Eight sample tubes are to spin at 7,000 rpm in a bench centrifuge with at least 2,000 x g at their tips. Datum: the plane where the rotor's underside sits, z up, mm.

- Tubes: 1.5 and 2 mL, body 10.8, rim 13 x 1.2, up to 40.6 long, about 3 g full, loaded from above by hand.
- Hub post: 16.4 across at the datum, narrowing by 10° a side up to z 9, with flats 11.8 apart. Two snap fingers, 4.8 wide, stand at the flats up to z 14.7; their barbs reach 6.7 from the axis and hook over an upward face at z 12.
- The hub's top lies at z -0.5. The deck lies at z -12.2; tubes clear it by 5.
- The lid's inside has a radius of 63 at the datum and a height of 45 on the axis.
- Autoclaved at 121 °C.
- 30,000 a year.

Tubes leaning 48° from the axis, with mouths on a 21 mm radius, put the tips at 49 mm: 1.118e-6 × 49 × 7,000² = 2,680 x g. The mouths are then as close as they can usefully be, with about 3 mm between rim seats. The longest tube clears the deck by about 5.5 mm.

Each tube pulls 0.003 × 0.038 × 733² = 61 N. About 45 N of it goes along the tube into its rim, on a bowl 3.3 mm thick that lies square to the tubes. The rest presses the tube against a cradle 7 mm wide, which carries the 11 mm hole on to the brim.

Glass-filled polypropylene is stiff enough and stands the autoclave. The mould pulls straight: its halves meet inside each hole. In a plain round hole, neither half would reach the last 0.13 mm at the two sides, because the hole leans from the pull. So each side has a flat that runs through the hole along the pull, the two flats 11.1 mm apart; a spinning tube does not bear there. Seen from above, a flat must be at least 1.6 mm wide to free both halves, and is 2 mm. A ring groove, open above, forms the ledge for the barbs without a slide. The socket matches the post's taper, and a wide mouth leads it on.

The part in build123d (millimetres):

```python
"""Rotor."""

from math import cos, radians, tan
from build123d import *

SUB, KEEP = Mode.SUBTRACT, Mode.INTERSECT
UP = (Align.CENTER, Align.CENTER, Align.MIN)
WALL = 2
POST_R, POST_H, POST_FLAT, TAPER, MOUTH = 8.2, 9, 5.9, 10, 1.5  # taper in degrees a side, driving flats and lead-in
LEDGE_Z = 12
FINGER_W = 4.8
ROTOR_R, ROTOR_H, BRIM_Z, CROWN_R, BOWL_R, BOWL_T, WAIST_R = 39, 28, 15.5, 31.5, 14, 3.3, 14.8
CAP_R, CAP_Z, RING_R = 5.75, LEDGE_Z + 5, 7.25
SLEEVE_R = 10  # outside of the sleeve round the socket
TUBE_HOLE, TUBE_SEAT, LEAD_IN, CRADLE_W = 11, 13.4, 0.5, 7  # tube 1.5/2 mL hole, and the seat for its rim
TUBE_R, TUBE_Z, TUBE_ANGLE, PLACES = 21, 21.5, 48, 8  # samples at a radius of 49: 2680 x g; the bowl lies square to the tubes
SIDE_R, SIDE_W = 22.3, 2  # flats at the two sides of each hole: radius of their middle, and width in plan
BOWL_SLOPE = tan(radians(TUBE_ANGLE))
BOWL_Z = TUBE_Z - (TUBE_R - BOWL_R) * BOWL_SLOPE


def turned(*outline, rounds=()):
    """A body of revolution about z from (r, z) corners; rounds: (corner, radius)."""
    with BuildPart() as body:
        with BuildSketch(Plane.XZ) as section:
            Polygon(*outline, align=None)
            for corner, radius in rounds:
                fillet(section.vertices().sort_by_distance(outline[corner])[0], radius)
        revolve(axis=Axis.Z)
    return body.part


def drafted(plane, width, height, depth, taper=0.6, radius=0):
    """A block that stands on a plane and narrows away from it."""
    with BuildPart() as block:
        with BuildSketch(plane):
            RectangleRounded(width, height, radius) if radius else Rectangle(width, height)
        extrude(amount=depth, taper=taper)
    return block.part


def down(x, y, z):
    return Plane((x, y, z), (1, 0, 0), (0, 0, -1))


def taper_r(z):
    return POST_R - z * tan(radians(TAPER))


def flats(gap, width, height):
    return drafted(Plane.XY, 2 * (POST_FLAT + 0.1 - gap), width, height, 0.5)


def socket(height):
    """The taper on which the rotor seats and centres, with two driving flats and a lead-in."""
    end, lead = POST_H + 0.5, 2
    with BuildPart() as form:
        add(turned((0, 0), (POST_R + 1, 0), (taper_r(lead), lead), (taper_r(end), end), (taper_r(end) - 0.03, height), (0, height)))
        add(flats(0, 4 * POST_R, height) + drafted(Plane.XY, 2 * (POST_FLAT + 0.1 + MOUTH), 4 * POST_R, lead + 0.5, 35), mode=KEEP)
    return form.part


def tube_axis(place):
    """The seat of a tube's rim, just under the bowl's face; z points up and inward."""
    return Rot(0, 0, (place + 0.5) * 360 / PLACES) * Pos(TUBE_R, 0, TUBE_Z) * Rot(0, -TUBE_ANGLE, 0) * Pos(0, 0, -0.15)


def under_bowl(r):
    return r, BOWL_Z + (r - BOWL_R) * BOWL_SLOPE - BOWL_T / cos(radians(TUBE_ANGLE))


r, floor = TUBE_HOLE / 2, BOWL_Z - 3
with BuildPart() as cradle:  # the hole runs on through it, and beds the tube out to the brim
    with BuildSketch(Plane.XZ):
        Polygon(under_bowl(TUBE_R + 4.5), (CROWN_R + 1, BRIM_Z), (ROTOR_R - 2, BRIM_Z), (CROWN_R - 1, ROTOR_H - 4), (CROWN_R - 4, ROTOR_H - 2), align=None)
    extrude(amount=CRADLE_W, both=True)
    add(drafted(down(CROWN_R, 0, ROTOR_H), 20, CRADLE_W, ROTOR_H), mode=KEEP)
with BuildPart() as rotor:
    add(turned((0, CAP_Z), (CAP_R - 0.1, CAP_Z), (CAP_R, LEDGE_Z), (RING_R - 0.1, LEDGE_Z), (RING_R, BOWL_Z), (BOWL_R, BOWL_Z),
               (BOWL_R + (ROTOR_H - BOWL_Z) / BOWL_SLOPE, ROTOR_H), (CROWN_R - 0.2, ROTOR_H), (CROWN_R, ROTOR_H - 3.5), (ROTOR_R - 0.03, BRIM_Z + 1.3), (ROTOR_R, BRIM_Z),
               (ROTOR_R - 3.6, BRIM_Z), under_bowl(CROWN_R - 3.7), under_bowl(WAIST_R), (WAIST_R - 0.3, 0), (WAIST_R - 2.1, 0), (WAIST_R - 2.3, floor),
               (SLEEVE_R, floor), (SLEEVE_R - 0.15, 0), (0, 0), rounds=[(1, 0.6), (5, 1), (6, 3), (7, 2.2), (8, 1), (12, 1), (13, 1.5), (16, 0.8), (17, 0.8)]))
    add(socket(LEDGE_Z - WALL), mode=SUB)
    Cone(CAP_R - 1.5, CAP_R - 1.7, CAP_Z - 1.8, align=UP, mode=SUB)
    add(flats(0, FINGER_W + 1, CAP_Z - 1.8), mode=SUB)  # opens into the ring groove: the barbs' ledge
    with PolarLocations(0, PLACES, 180 / PLACES):
        add(cradle.part)
    with Locations(*[tube_axis(k) for k in range(PLACES)]):
        add(turned((0, -18), (r, -18), (r, -LEAD_IN), (r + 1.15 * LEAD_IN, 0), (TUBE_SEAT / 2, 0), (TUBE_SEAT / 2 + 1.85, 1.6), (0, 1.6)), mode=SUB)
    with PolarLocations(0, PLACES, 180 / PLACES):  # the flats run along the mould's pull, where a spinning tube does not bear
        add(drafted(down(SIDE_R, 0, ROTOR_H), SIDE_W, TUBE_HOLE + 0.1, ROTOR_H - BRIM_Z, 0), mode=SUB)

result = rotor.part
```
